A reducer tilts a disc frame through this short shaft.

Datum: the reducer's mounting face, on the axis; distances run toward the frame, in mm.
- Reducer shaft: 10 across, plain, ending at 18, inside a 35 bore.
- Sensor flag: seat at 6, two M2.5 screws 7 apart, 7.2 below the axis.
- Lip seal for a 30 mm shaft, from 16.7 to 20.7. The part is pushed through it from the frame's side.
- Housing wall at 22 to 23.5, with a 32 hole.
- A 3 mm key reaches in from above at 12.7, 8.5 behind the axis.
- Frame: pocket from 25.5 to 34.5, 36 wide, its roof 8 above the axis; then a 17 hole, 5 deep. M3 screws come down through the roof at 30, 10 each side of the axis.
- 9 N·m at stall, without play; off centre by 0.05 at most.
- Abrasive dust; 1,000 a year.

Play is the main concern: both ends must lock, and a key would leave some. The part is turned from stainless 303, so that the seal runs on a face that does not rust, then milled and drilled.

**Reducer end.** The bore is 10.01 mm. A 2 mm slit and a cross cut halfway through free a jaw, which an M4 screw, class 12.9, closes on the shaft at 4.5 N·m. It is estimated to hold 13 N·m against 9; this is to be tested. A cone from 28 to 30 mm leads the hub into the seal.

**Frame end.** A flat 8 mm above the axis is drawn against the pocket's roof by two M3 screws, in threads 9 mm deep. At stall the flat tips on its edge, and the far screw takes about 9 / 0.0233 = 390 N. The flat is 9.5 mm long, 0.5 mm more than the pocket, so its shoulder stays clear.

A 16.94 mm nose in the 17 mm hole centres the frame within 0.03 mm. An undercut behind it lets the end face sit flat.

CAD program (FreeCAD, mm):

```python
"""Drive trunnion.

The origin is on the axis, at the reducer's mounting face. z runs away from the frame, so the brief's distances
are negative here; y runs up and x to the rear. FRAME_X, INSIDE, LOCK_X, SIDE_X, RIGHT_X and B_FACE are
distances along the axis from the frame's middle.
"""

import FreeCAD as App
import Part
from FreeCAD import Vector

CLEAR = {2.5: 2.9, 3: 3.4, 4: 4.5}
TAPPED = {2.5: 7.5, 3: 7, 4: 11}  # usual depth of a blind tapped hole
WALL_T = 1.52
FRAME_X = 90
INSIDE = 76
LOCK_X, LOCK_Y, LOCK_TAPPED = 85.5, 10, 9
SOCKET_Z = (-17, 8)
SOCKET_H = 9
LEAD = 0.5  # the flat is this much longer than the frame's pocket is deep
OUTPUT_D = 10
OUTPUT_END = -18
HUB_D = 28
HUB_Z = -9.5
HUB_BORE = OUTPUT_D + 0.01
NECK_D = 22
NECK_Z = -6
SLIT_W, CUT_Z = 2, (-16.8, -16)  # a slit and a cut halfway across free the jaw that clamps the reducer's shaft
CLAMP_X = 8.5
CLAMP_Y = 4.5
CLAMP_Z = -12.7
CLAMP_SINK = 7.5
LAND_D = 30
LAND_Z = -18.5
STEP_D, STEP_Z, NOSE_D, NOSE_PLAY, UNDERCUT_D, UNDERCUT_W = 31, -21.5, 17, 0.06, 16.4, 1.1
FLAG_SCREWS = [(-3.5, -7.2), (3.5, -7.2)]
RIGHT_T = 22
SIDE_X = (92, 172)
RIGHT_X = SIDE_X[0] + WALL_T
B_FACE = RIGHT_X + RIGHT_T
NOSE_Z = (FRAME_X - SOCKET_H - B_FACE, INSIDE - B_FACE)


def span(x, y, z):
    """A box between three pairs of limits."""
    return Part.makeBox(x[1] - x[0], y[1] - y[0], z[1] - z[0], Vector(x[0], y[0], z[0]))


def turned(profile):
    """A body of revolution about z from its (diameter, z) corners."""
    points = [Vector(d / 2, 0, z) for d, z in profile]
    face = Part.Face(Part.makePolygon(points + points[:1]))
    return face.revolve(Vector(0, 0, 0), Vector(0, 0, 1), 360)


def hub_profile():
    """From a drive shaft's end: the neck for the flag, the clamp, and the lead-in to the seal's land."""
    return [(NECK_D, NECK_Z), (NECK_D, HUB_Z), (HUB_D, HUB_Z), (HUB_D, CUT_Z[0]), (LAND_D, LAND_Z)]


def hub(nose):
    """The end of a drive shaft that is clamped on a reducer's shaft"""
    body = turned([(0, OUTPUT_END), (HUB_BORE, OUTPUT_END), (HUB_BORE, NECK_Z), *hub_profile(), *nose,
                   (0, nose[-1][1])])
    body = body.cut(span((0, HUB_D), (-SLIT_W / 2, SLIT_W / 2), (CUT_Z[0], NECK_Z)))
    body = body.cut(span((-HUB_D, HUB_D), (0, HUB_D), CUT_Z))
    for y, d, depth in ((CLAMP_Y, CLAMP_SINK, HUB_D / 2), (0, CLEAR[4], CLAMP_Y), (-HUB_D / 2, 4, HUB_D / 2)):
        body = body.cut(Part.makeCylinder(d / 2, depth, Vector(CLAMP_X, y, CLAMP_Z), Vector(0, 1, 0)))
    for x, y in FLAG_SCREWS:
        body = body.cut(Part.makeCylinder(2.5 / 2, TAPPED[2.5], Vector(x, y, NECK_Z), Vector(0, 0, -1)))
    return body


floor, end = NOSE_Z
trunnion = hub([(LAND_D, STEP_Z), (STEP_D, STEP_Z), (STEP_D, floor), (UNDERCUT_D, floor),
                (UNDERCUT_D, floor - UNDERCUT_W), (NOSE_D - NOSE_PLAY, floor - UNDERCUT_W),
                (NOSE_D - NOSE_PLAY, end)])
trunnion = trunnion.cut(span((-STEP_D, STEP_D), (SOCKET_Z[1], STEP_D), (floor, floor + SOCKET_H + LEAD)))
for x in (-LOCK_Y, LOCK_Y):
    trunnion = trunnion.cut(
        Part.makeCylinder(3 / 2, LOCK_TAPPED, Vector(x, SOCKET_Z[1], LOCK_X - B_FACE), Vector(0, -1, 0)))

result = trunnion.removeSplitter()
Part.show(result)
```
